The front splice tray of a fibre closure needs a cover that keeps its fibres in and lets the technician see them, and that comes off and on by hand many times. Taking the inner face of the tray's foot wall as datum, the tray is 92 mm wide and 141 mm long inside, with 30 mm corners at the far end; on its middle line, 40 and 102.5 mm from the datum, stand two posts 4.6 mm wide and 6 mm long. The cover lies on frames round the posts, 1.5 mm below the tray's rim, and the posts' barbs, which reach 0.3 mm beyond each end, leave 0.5 mm for it. We need 20,000 a year.

To see the splices through a cover only 0.5 mm thick, I use clear polycarbonate film. It bends without cracking when it is peeled off. A flat sheet needs only a steel-rule die, far cheaper than a mould.

The outline follows the tray with 0.5 mm of clearance at the sides and the far end, which leaves a fibre little room to climb out there. Toward the foot the film stops 7 mm short of the wall, which leaves an edge for a fingertip.

Two holes of 6.6 × 6.2 mm go over the posts. Along the posts they are 0.1 mm clear at each end, so each barb overlaps the film by 0.2 mm: enough to hold it, and little enough to press on and peel off by hand. The holes' corners are rounded to 1 mm, as a sharp corner would start a tear.

CAD program (CadQuery, mm):

```python
"""Tray lid. The datum, the inner face of the tray's foot wall, is at y = 23."""

import cadquery as cq

TRAY_W = 95
TRAY_TOP = 165.5
TRAY_R = 31.5
LID_POSTS = (63, 125.5)
PRONG_W = 4.6
PRONG_Y = 3
LID_T, LID_FOOT, LID_CORNER, LID_INSET = 0.5, 30, 6, 2  # clear lid on the front tray
LID_HOLE = (PRONG_W + 2, 2 * PRONG_Y + 0.2)

holes = (
    cq.Workplane("XY")
    .pushPoints([(0, y) for y in LID_POSTS])
    .rect(*LID_HOLE)
    .extrude(LID_T)
    .edges("|Z")
    .fillet(1)
)

lid = (
    cq.Workplane("XY", origin=(0, LID_FOOT, 0))
    .box(
        TRAY_W - 2 * LID_INSET,
        TRAY_TOP - LID_INSET - LID_FOOT,
        LID_T,
        centered=(True, False, False),
    )
    .edges("|Z and <Y")
    .fillet(LID_CORNER)
    .edges("|Z and >Y")
    .fillet(TRAY_R - LID_INSET)
    .cut(holes)
)

result = lid
```
